- Make 500,000 a year of the hinged cover for a pipette-tip rack. Tips must be visible through it.
- Datum: centre of the base's rim plane, z up, front at −y; millimetres.
- Base rim: 119 × 83 outside; the cover stops on it.
- Hinge: two 2.4 pins at x ±42.5, y 44.7, z −2.7, between cheeks 14 apart. A bar level with the pins, y 49 to 50.5, stops it at 111 degrees.
- Catch: a lug 6 wide reaches from the front wall to y −46. Its underside is at z −11.1 and its rear edge at y −40.5. Behind that edge there is room for a hook, back to y −38.8 and up to z −10.
- Latching takes at most 15 N, release 3 to 10 N, by fingertip.
- Keep free inside: up to z 20.5 over the tips; 115.4 lengthwise to z 10.
- The next rack's foot, 114 × 78, must not slide off the top.
- Steam at 121 °C, ethanol, bleach.

Clear PP is slightly milky, but it survives steam and can fold on a thin web, so the latch needs no piece of its own. The lid is injection moulded with 1.0 mm walls and a ceiling at z 24.

The latch is a 24 × 14 mm flap, moulded flat at the lip and folded down on two webs 0.3 mm thick. The edge of its window lies under the lug and holds the lid. A 1.2 mm tongue on that edge clicks behind the lug and holds the flap. At 8 N the webs carry 2.3 MPa.

Each hinge clip has two stiff forks that take the load and, between them, a springy bar whose barb snaps under the pin. The clip is 13.4 mm wide, 0.3 mm clear of each cheek. The forks' backs slope so that they lie flat on the stop bar at 111 degrees.

Four corner ridges, 2 mm high, keep the next foot in place with 0.8 mm of play a side.

The part in CadQuery (millimetres):

```python
"""Lid, shut. z = 0 is the edge of its lip, 2.5 below the base's rim plane."""

from math import radians, tan
import cadquery as cq

WALL = 1.2
PLAY = 0.3
EDGE_R = 0.4
BLEND_R = 0.6
DRAFT = 1
RIB_DRAFT = 0.5
END_DRAFT = 15
SHUT_OFF = 3  # draft of steel on steel
GATE_MARK_D, GATE_MARK_H = 2, 0.6  # the dimple where a sprue is trimmed
LENGTH = 119
WIDTH = 83
HEIGHT = 60
CORNER = 5.5
SPLIT_Z = 57.3  # the hinge pins' axis; like HEIGHT, measured from the base's foot
HINGE_X, HINGE_W, HINGE_Y, OPEN = 42.5, 17, 44.7, 111
PIN_D = 2.4
CHEEK_T = 1.5
CLIP_W = HINGE_W - 2 * CHEEK_T - 2 * PLAY
BORE_D, FORK_R, FORK_T, FORK_L, TINE_T = 2.6, 4, 1.6, 1.8, 1.1
KEEPER_T, BARB_W, BARB_H, BARB_Z = 1, 3, 0.7, -1.2
LIP_H, LIP_OUT, LID_H, LID_T = 2.5, PLAY + WALL, 27.5, 1
LID_Z = HEIGHT - LIP_H
LIP_Y = -WIDTH / 2 - LIP_OUT
PIN_Z = SPLIT_Z - LID_Z
CLIPS = [(x, HINGE_Y, 0) for x in (-HINGE_X, HINGE_X)]
RIDGE_H, RIDGE_LEG = 2, 14
FLAP_W = 24
FLAP_L = 14
FLAP_T = 1.5
FLAP_R = 5
FLAP_TAPER = 2
WEB_T, WEB_L, WEB_R = 0.3, 2.1, 0.3  # living hinge with a land of 1.5, its section
FOLD_Y = LIP_Y - WEB_L / 2
GAP_W, GAP_L, WINDOW_W, WINDOW_L, SHOULDER_T = 12.6, 3.6, 7.6, 9.9, 0.8
TONGUE_W, TONGUE_L, TONGUE_T = 7, 4.9, 1.2  # the latch's spring
HOOK_H, HOOK_Z, HOOK_RUN = 1.2, -4.2, 0.3
BOSS_W, BOSS_OUT, BOSS_Z = 6.5, 2.6, 2.2
LID_GATE = (0, LIP_Y - BOSS_OUT / 2, BOSS_Z)


def lean(height, angle):
    return height * tan(radians(angle))


def plan(inset, corner=CORNER):
    """Length, width and corner radius of the base's rim, drawn in by inset."""
    return LENGTH - 2 * inset, WIDTH - 2 * inset, corner - inset


def tier(size, z0, z1, angle):
    """A block of that plan which narrows from z0 toward z1."""
    length, width, radius = size
    outline = cq.Sketch().rect(length, width)
    if radius:
        outline = outline.vertices().fillet(radius)
    plane = cq.Plane((0, 0, z0), (1, 0, 0), (0, 0, z1 - z0))
    return cq.Workplane(plane).placeSketch(outline).extrude(abs(z1 - z0), taper=angle)


def blade(side, thickness, angle=RIB_DRAFT):
    """A plate of that side view, which thins downward from z = 0."""
    plate = cq.Workplane("YZ").polyline(side).close().extrude(thickness, both=True)
    return plate.intersect(tier((thickness, 2 * WIDTH, 0), 0, -2 * TONGUE_L, angle))


def fork():
    """It straddles the pin. Its sloping back lands on the stop bar, which presses the pin into the closed end of the slot."""
    bore, wall, flare = BORE_D / 2, WIDTH / 2 - HINGE_Y - LID_T / 2, lean(FORK_L, 2 * DRAFT)
    top = lean(wall, OPEN)
    side = cq.Workplane("YZ", origin=(0, 0, PIN_Z))
    back = side.polyline([(0, 0), (wall, top), (wall, 0)]).close().extrude(FORK_T, both=True)
    slot = (
        side.polyline([(-bore, 0), (-bore - flare, -FORK_R), (bore + flare, -FORK_R), (bore, 0)])
        .close()
        .extrude(FORK_T, both=True)
    )
    envelope = tier((FORK_T, 3 * FORK_R, 0), 0, top, RIB_DRAFT).union(
        tier((FORK_T, 2 * FORK_R, 0), 0, PIN_Z - FORK_L, RIB_DRAFT).translate((0, FORK_R - bore - TINE_T, 0))
    )
    return (
        side.circle(FORK_R)
        .extrude(FORK_T, both=True)
        .union(back)
        .cut(side.circle(bore).extrude(FORK_T, both=True))
        .cut(slot)
        .intersect(envelope)
    )


def clip():
    """Two rigid forks, and between them the springy keeper whose barb snaps under the pin."""
    face, tip, ledge, foot = PIN_D / 2 + PLAY, BORE_D / 2 - BARB_H, PIN_Z + BARB_Z, PIN_Z - FORK_L
    fork_x = (CLIP_W - FORK_T) / 2
    keeper = tier((CLIP_W - FORK_T, KEEPER_T, 0), 0, foot, RIB_DRAFT).translate((0, face + KEEPER_T / 2, 0))
    barb = blade([(face + PLAY, ledge), (tip, ledge), (tip, ledge - EDGE_R / 2), (face + PLAY, foot)], BARB_W)
    return (
        keeper.union(fork().translate((-fork_x, 0, 0)))
        .union(fork().translate((fork_x, 0, 0)))
        .union(barb)
    )


def flap():
    """The latch, lying flat. It folds down on two webs, and the far edge of its window holds the lid under the lug."""
    edge = LIP_Y - WINDOW_L
    near_x = FLAP_W / 2
    far_x = near_x - lean(FLAP_L + PLAY, FLAP_TAPER)
    near_y, far_y = LIP_Y + PLAY, LIP_Y - FLAP_L
    outline = (
        cq.Sketch()
        .polygon([(-far_x, far_y), (far_x, far_y), (near_x, near_y), (-near_x, near_y), (-far_x, far_y)])
        .vertices("<Y")
        .fillet(FLAP_R)
    )
    latch = (
        cq.Workplane("XY")
        .placeSketch(outline)
        .extrude(FLAP_T, taper=DRAFT)
        .cut(tier((GAP_W, 2 * GAP_L, 0), FLAP_T, 0, DRAFT).translate((0, LIP_Y, 0)))
        .cut(tier((WINDOW_W, 2 * WINDOW_L, 0), FLAP_T, 0, DRAFT).translate((0, LIP_Y, 0)))
        .cut(tier((GAP_W, 2 * WINDOW_L, 0), FLAP_T, SHOULDER_T, DRAFT).translate((0, LIP_Y, 0)))
    )

    # A groove with round corners leaves the webs
    low, high = WEB_L / 2, WEB_L / 2 + lean(FLAP_T, 2 * DRAFT)
    groove = (
        cq.Sketch()
        .polygon([
            (FOLD_Y - low, WEB_T),
            (FOLD_Y + low, WEB_T),
            (FOLD_Y + high, WEB_T + FLAP_T),
            (FOLD_Y - high, WEB_T + FLAP_T),
            (FOLD_Y - low, WEB_T),
        ])
        .vertices("<Y")
        .fillet(WEB_R)
    )
    latch = latch.cut(cq.Workplane("YZ").placeSketch(groove).extrude(FLAP_W, both=True))

    # A tongue on the window's edge is the spring: its hook slides along under the lug and clicks in behind it
    hook = [(edge + lean(TONGUE_L, DRAFT), HOOK_Z + HOOK_RUN), (edge + HOOK_H, HOOK_Z), (edge + HOOK_H, HOOK_Z - EDGE_R / 2), (edge + HOOK_H / 2, -TONGUE_L)]
    back = [(edge - TONGUE_T + lean(TONGUE_L, DRAFT), -TONGUE_L), (edge - TONGUE_T, 0)]
    return latch.union(blade([(edge + lean(FLAP_T, DRAFT), 0), *hook, *back], TONGUE_W, SHUT_OFF))


top = LID_H + RIDGE_H

# Tray, with a lip that goes over the base's rim
lid = tier(plan(-LIP_OUT), 0, LIP_H + WALL, DRAFT).faces(">Z").edges().fillet(BLEND_R)
lid = lid.union(tier(plan(0), LIP_H, top, DRAFT))

# Four corner ridges locate the next rack in a stack
lid = (
    lid.cut(tier(plan(WALL + lean(top - LIP_H, DRAFT)), top, LID_H, DRAFT))
    .cut(tier((LENGTH - 2 * RIDGE_LEG, 2 * WIDTH, 0), top, LID_H, END_DRAFT))
    .cut(tier((2 * LENGTH, WIDTH - 2 * RIDGE_LEG, 0), top, LID_H, END_DRAFT))
)
lid = (
    lid.edges()
    .filter(lambda e: abs(e.Center().z - LID_H) < EDGE_R and e.Length() > RIDGE_LEG)
    .fillet(2 * EDGE_R)
)

for position in CLIPS:
    lid = lid.union(clip().translate(position))
lid = lid.union(flap())

# Gate boss on the lip between the flap's legs, with the mark of the sprue; it stands just above the flap's plane
boss = tier((BOSS_W, BOSS_OUT + WALL, 0), BOSS_Z, LIP_H + WALL, DRAFT)
lid = lid.union(boss.translate((0, LIP_Y + (WALL - BOSS_OUT) / 2, 0)))
gate_mark = cq.Solid.makeCone(GATE_MARK_D / 2, 0, GATE_MARK_H, cq.Vector(*LID_GATE), cq.Vector(0, 0, 1))
lid = lid.cut(cq.Workplane(obj=gate_mark))

room = tier(plan(LID_T), LIP_H, LID_H - LID_T, DRAFT).faces(">Z").edges().fillet(BLEND_R)
room = room.union(tier(plan(-PLAY), 0, LIP_H, DRAFT))

result = lid.cut(room)
```
